This is the removable back of a waiter robot's upper body, from waist to collar. Heights count from the floor; y runs backward from the body's axis.

It meets the chest half at y = 0, the skirt's edge at 879 mm and a 96 mm neck at the collar, 1,302 mm up. The shoulders are about 458 mm wide. The arms stay on the chest half: they start 151 mm from the axis and end at 1,100 mm, under the shoulders.

Three welded frame studs with M6 threads end at y = 60: two at x = ±55, 985 mm up, and one in the middle at 1,252 mm. They may stand up to 1 mm out of place. The cover carries a 200 × 140 mm screen, 19 mm deep (VESA 75), centred at 1,135 mm, and a 22 mm emergency stop at about 965 mm, which people will hit hard. It is seen by guests. 300 a year.

At 300 a year a shell this large does not repay an injection mould, so it is ABS sheet formed over a raised tool, 2.8 mm thick and painted. The sides have draft away from the seam, so the shell comes off the tool.

Three pockets sink the screw seats to the studs' ends. Their 8 mm holes leave an M6 screw 1 mm all round for the studs' scatter. The screen's recess has its floor in the same plane; the screen's face then lies about 3 mm below the back's surface in the middle, while its side edges stand some 8 mm proud of the curve. A 14 mm hole passes its lead.

The stop button sits on a flat of its own, 20 mm below the line of the two lower screws but 59 mm from each, so a blow bends the sheet across the 110 mm between them. No sum shows yet that 2.8 mm of ABS bears this: strike the button hard on the first cover before more are made, and if the sheet whitens or cracks, bond a 3 mm ABS plate, 60 mm square, inside round the button, with paste to fill the step of about 1.5 mm round the flat, and strike again. The plate then nearly fills the room between the two screw pockets; one no larger than the 32 mm flat would leave the sheet beside it to bend as before.

Under the shoulders everything beyond 142 mm from the axis is routed away up to 1,100.8 mm, so the cover draws straight back past the arms. A gap of nearly 1 mm at the seam hides small errors.

The part in CadQuery (millimetres):

```python
"""Torso back."""

import math
import cadquery as cq

SIDES = (1, -1)  # left, right
CLEAR = {3: 3.4, 4: 4.5, 5: 5.5, 6: 6.6, 8: 9, 10: 10.5}  # clearance holes
WALL = 2.8
SEAM_GAP = 0.16
SEAM_DRAFT = 2
COVER_GAP = 0.8
TORSO_SCREW_Z = 985
NAPE_SCREW_Z = 1252
SCREW_SEAT_D = 22
WAIST_Z = 880
ARMPIT_Z = 1100
COLLAR_Z = 1302
STOP_Z = 965
TORSO = [(865, 124, 117, 70, 2.5, 60, 20, 20, 0), (900, 121, 111, 68, 2.6, 60, 20, 20, 0), (940, 122, 114, 70, 2.9, 70, 22, 24, 0),
         (985, 126, 129, 73, 3.3, 90, 26, 32, 0), (1030, 131, 144, 77, 3.7, 116, 32, 44, 0), (1055, 134, 151, 79, 3.9, 175, 38, 54, 0.2),
         (1080, 137, 156, 81, 4.0, 223, 42, 59, 0.36), (1105, 139, 158, 83, 4.1, 225, 43, 60, 0.36), (1135, 141, 146, 85, 4.1, 227, 44, 62, 0.25),
         (1185, 143, 108, 85, 3.9, 229, 45, 63, 0.06), (1225, 143, 79, 80, 3.4, 228, 43, 61, 0), (1252, 138, 63, 72, 2.9, 219, 37, 52, 0),
         (1270, 122, 56, 64, 2.5, 197, 27, 38, 0), (1281, 98, 54, 58, 2.2, 150, 19, 26, 0), (1290, 70, 53, 54, 2.0, 88, 14, 18, 0),
         (1298, 57, 53, 53, 2.0, 46, 10, 12, 0), (1314, 54, 52, 52, 2.0, 38, 10, 12, 0)]
ARM_HALF = 37
ARMPIT_X = 142
ARMPIT_R = 7
ARMPIT_LOW = 1000
REAR_Z = 1135
REAR_CASE = (200, 140, 13)
VESA = 75
MAST_X = 55
FRAME_BACK = 30
STUD_L = 30
REAR_FLOOR = FRAME_BACK + STUD_L + WALL


def between(rows, places, s):
    """The row at place s, on curves that pass through the given rows and never overshoot them."""
    rates = [[(v - u) / (q - p) for u, v in zip(a, b)] for a, b, p, q in zip(rows, rows[1:], places, places[1:])]
    slopes = [rates[0], *([2 * p * q / (p + q) if p * q > 0 else 0 for p, q in zip(a, b)] for a, b in zip(rates, rates[1:])), rates[-1]]
    k = max(sum(p <= s for p in places[:-1]) - 1, 0)
    h = places[k + 1] - places[k]
    t = (s - places[k]) / h
    return [(1 + 2 * t) * (1 - t) ** 2 * a + t * (1 - t) ** 2 * h * p + t * t * (3 - 2 * t) * b + t * t * (t - 1) * h * q
            for a, b, p, q in zip(rows[k], rows[k + 1], slopes[k], slopes[k + 1])]


def even(rows, count):
    """count rows at even steps through the given ones."""
    steps = [max(abs(v - u) for u, v in zip(a, b)) for a, b in zip(rows, rows[1:])]
    places = [sum(steps[:k]) for k in range(len(rows))]
    return [between(rows, places, places[-1] * k / (count - 1)) for k in range(count)]


def oval(turn, half, depth, fullness, draft=SEAM_DRAFT):
    """Radius of a full oval at an angle from its side, with draft away from the side seams."""
    r = (abs(math.cos(turn) / half) ** fullness + abs(math.sin(turn) / depth) ** fullness) ** (-1 / fullness)
    return r / (1 + math.tan(math.radians(draft)) * r * abs(math.sin(turn)) * math.cos(turn) ** 2 / half)


def torso_point(row, turn):
    """The chest's oval, blended into the bar of the shoulders."""
    z, half, front, back, fullness, reach, arm_front, arm_back, hollow = row
    ahead, c, s = math.sin(turn) < 0, abs(math.cos(turn)), abs(math.sin(turn))
    chest = oval(turn, half, front if ahead else back, fullness if ahead else min(fullness, 3.2))
    depth, centre = arm_front if ahead else arm_back, reach - ARM_HALF
    if depth * c <= centre * s:
        shoulder = depth / s
    else:
        a, b = (c / ARM_HALF) ** 2 + (s / depth) ** 2, c * centre / ARM_HALF**2
        shoulder = (b + math.sqrt(b * b - a * ((centre / ARM_HALF) ** 2 - 1))) / a
    r = (chest**18 + shoulder**18) ** (1 / 18)
    return cq.Vector(r * math.cos(turn), r * math.sin(turn) * (1 - hollow * math.exp(-(((r * c - ARMPIT_X - 8) / 19) ** 2))), z)


def torso_at(z, turn):
    return torso_point(between(TORSO, [row[0] for row in TORSO], z), turn)


def turns(count, crowd=0.0):
    """Angles once round, crowded toward the side seams."""
    return [t - crowd * math.sin(2 * t) for t in (2 * math.pi * k / count for k in range(count))]


def quarter(ring, start):
    """A spline through a quarter of a closed ring of points, tangent to its neighbours."""
    at, count = lambda i: ring[(start + i) % len(ring)], len(ring) // 4
    ways = [((at(i + 1) - at(i - 1)) * 8 - at(i + 2) + at(i - 2)) / 12 for i in (0, count)]
    return cq.Edge.makeSpline([at(i) for i in range(count + 1)], tangents=ways, parameters=list(range(count + 1)), scale=False)


def skinned(rings, inset=0.0):
    """A solid lofted through closed rings of points, its face moved in by inset."""
    wires = []
    for k, ring in enumerate(rings):
        count, below, above, middle = len(ring), rings[max(k - 1, 0)], rings[min(k + 1, len(rings) - 1)], sum(ring, cq.Vector()) / len(ring)
        normals = [(ring[(i + 1) % count] - ring[i - 1]).cross(above[i] - below[i]).normalized() for i in range(count)]
        way = math.copysign(inset, sum(n.dot(middle - p) for n, p in zip(normals, ring)))
        points = [p + n * way for p, n in zip(ring, normals)]
        if k in (0, len(rings) - 1):  # the end rings stay flat
            square = (ring[0] - middle).cross(ring[count // 4] - middle).normalized()
            level = sum(p.dot(square) for p in points) / count
            points = [p + square * (level - p.dot(square)) for p in points]
        wires.append(cq.Wire.assembleEdges([quarter(points, start) for start in range(count // 8, count, count // 4)]))
    solid = cq.Solid.makeLoft(wires)
    return solid if solid.Volume() > 0 else cq.Solid.makeSolid(solid.Shells()[0])


def tangent(surface, z, degrees, sink=0.0):
    """The plane that touches a shell at a height and an angle round it, sunk in by sink; its y points up and its z out."""
    turn = math.radians(degrees)
    across, up = surface(z, turn + 0.01) - surface(z, turn - 0.01), surface(z + 1, turn) - surface(z - 1, turn)
    out = across.cross(up).normalized()
    return cq.Plane(surface(z, turn) - out * sink, across, out)


def recess(floor, width, height, radius, depth, inset, slope=27):
    """A flat-bottomed recess with sloping walls; with inset, the bulge that it makes inside the shell."""
    more = inset * math.tan(math.radians(slope / 2))

    def outline(grow):
        if width == height == 2 * radius:
            return cq.Sketch().circle(radius + grow)
        return cq.Sketch().rect(width + 2 * grow, height + 2 * grow).vertices().fillet(radius + grow)

    bottom = outline(more)
    top = outline(more + (inset + depth) / math.tan(math.radians(slope)))
    return (
        cq.Workplane(floor)
        .workplane(offset=-inset)
        .placeSketch(bottom, top.moved(cq.Location(cq.Vector(0, 0, inset + depth))))
        .loft(ruled=True)
    )


def rod(d, z0, z1, plane):
    """A cylinder along a plane's normal."""
    return cq.Workplane(plane).workplane(offset=z0).circle(d / 2).extrude(z1 - z0)


STOP_SEAT = tangent(torso_at, STOP_Z, 90, 1.5)
BACK_FLOOR = cq.Plane((0, REAR_FLOOR, REAR_Z), (-1, 0, 0), (0, 1, 0))
TORSO_SEATS = [cq.Plane((x, REAR_FLOOR, z), (1, 0, 0), (0, 1, 0))
               for x, z in ((MAST_X, TORSO_SCREW_Z), (-MAST_X, TORSO_SCREW_Z), (0, NAPE_SCREW_Z))]
SCREEN_CABLE_D = 14
STOP_D = 22
COVER_HOLE = 8  # M6 with a millimetre all round, for the welded studs' scatter


def torso_body(inset):
    rings = [[torso_point(row, t) for t in turns(96, 0.3)] for row in even(TORSO, 54)[:-2]]
    rings += [[torso_at(COLLAR_Z + rise, t) for t in turns(96, 0.3)] for rise in (-3.5, 0, 4, 8)]
    body = cq.Workplane(obj=skinned(rings, inset))
    body = body.cut(recess(BACK_FLOOR, REAR_CASE[0] - 24, REAR_CASE[1] - 12, 10, 30, inset, 45))
    body = body.cut(recess(STOP_SEAT, 32, 32, 16, 5, inset))
    for seat in TORSO_SEATS:
        body = body.cut(recess(seat, SCREW_SEAT_D, SCREW_SEAT_D, SCREW_SEAT_D / 2, 20, inset, 42))
    return body


def armpits(top):
    """What is routed away under both shoulders, as seen from the front."""
    width = 120
    return (
        cq.Workplane("XZ")
        .pushPoints([(side * (ARMPIT_X + width / 2), (top + ARMPIT_LOW) / 2) for side in SIDES])
        .rect(width, top - ARMPIT_LOW)
        .extrude(-200)
        .edges("|Y")
        .fillet(ARMPIT_R)
    )


# The wall of the body behind the side seams, less its half of each seam's gap
back_half = cq.Workplane(origin=(0, COVER_GAP + SEAM_GAP / 2, WAIST_Z + SEAM_GAP / 2)).box(
    600, 300, COLLAR_Z - WAIST_Z - SEAM_GAP, centered=(True, False, False)
)
part = torso_body(0).intersect(back_half).cut(torso_body(WALL))
part = part.cut(armpits(ARMPIT_Z + COVER_GAP))
part = part.cut(cq.Workplane(BACK_FLOOR).workplane(offset=-8).rarray(VESA, VESA, 2, 2).circle(CLEAR[4] / 2).extrude(10))
for seat in TORSO_SEATS:
    part = part.cut(rod(COVER_HOLE, -8, 2, seat))
part = part.cut(rod(SCREEN_CABLE_D, -8, 2, BACK_FLOOR)).cut(rod(STOP_D + 0.5, -8, 2, STOP_SEAT))

result = part
```
